Two upright 6 mm steel webs run along a robot's chassis with their inner faces 320 mm apart. They need a cross member that sets this distance, carries the lift's guide bushes and holds two cameras; 1,000 a year. Each web has a seat 50.4 mm wide, open at the top, for welding. From the middle, the bushes stand 72 mm to either side; each has a 32 mm pilot, a 54 mm flange and four M5 screws on a 44 mm circle. The cameras sit back to back in the middle, one looking up and one down, and share two M4 screws 60 mm apart. When the robot brakes, each bush is pushed along the chassis with 250 N, acting 78 mm above the member.

A flat plate gives both cameras and both bushes their seats, so I laser-cut it from 6 mm mild steel, which welds to the webs. The body is 320 mm long and 70 mm wide, enough for the 54 mm flanges. At each end a 50 mm tongue enters the web's seat and finishes flush with its outer face. The shoulders beside the tongue butt against the webs and space them while they are welded.

Braking twists the plate: 250 N × 78 mm = 19.5 Nm goes out through each end. In the 50 mm tongue that makes 3 × 19,500 / (50 × 36) = 33 MPa of shear, well under the 235 / √3 = 136 MPa at which the steel yields in shear.

The two guide posts must run parallel at a fixed distance, which a laser edge can't promise. The 32 mm seats are therefore bored to H7 in one set-up. The M5 holes are tapped in the plate, and the cameras' screws pass through 4.5 mm holes.

The part in FreeCAD (millimetres):

```python
"""Bridge. Welded in: its shoulders space the webs."""

import math
import FreeCAD as App
import Part
from FreeCAD import Vector

PLATE_T = 6
WEB_X = 160
WEB_OUT = WEB_X + PLATE_T
GUIDE_X = 72
GUIDE_BUSH_D = 32
GUIDE_PCD = 44
BRIDGE_W = 70
BRIDGE_TENON = 50
CAMERA_BOLTS = 60
ENDS = (-1, 1)
FREE = {3: 3.4, 4: 4.5, 5: 5.5, 6: 6.6, 8: 9}  # ISO 273 clearance holes


def sin(angle):
    return math.sin(math.radians(angle))


def cos(angle):
    return math.cos(math.radians(angle))


def polar(radius, angle, about=(0, 0)):
    return about[0] + radius * cos(angle), about[1] + radius * sin(angle)


def ring(pcd, count, start=0, about=(0, 0)):
    return [polar(pcd / 2, start + 360 * k / count, about) for k in range(count)]


def pair(apart, about=(0, 0)):
    return [(about[0] + i * apart / 2, about[1]) for i in ENDS]


def plate(length, width):
    return Part.makeBox(length, width, PLATE_T, Vector(-length / 2, -width / 2, 0))


def rounds(spots, d):
    return [Part.makeCylinder(d / 2, PLATE_T, Vector(x, y, 0)) for x, y in spots]


bridge = plate(2 * WEB_X, BRIDGE_W)
bridge = bridge.fuse(plate(2 * WEB_OUT, BRIDGE_TENON)).removeSplitter()

holes = rounds(pair(CAMERA_BOLTS), FREE[4])
for at in pair(2 * GUIDE_X):
    holes += rounds([at], GUIDE_BUSH_D)  # H7
    holes += rounds(ring(GUIDE_PCD, 4, 45, at), 5)

result = bridge.cut(holes)
Part.show(result)
```
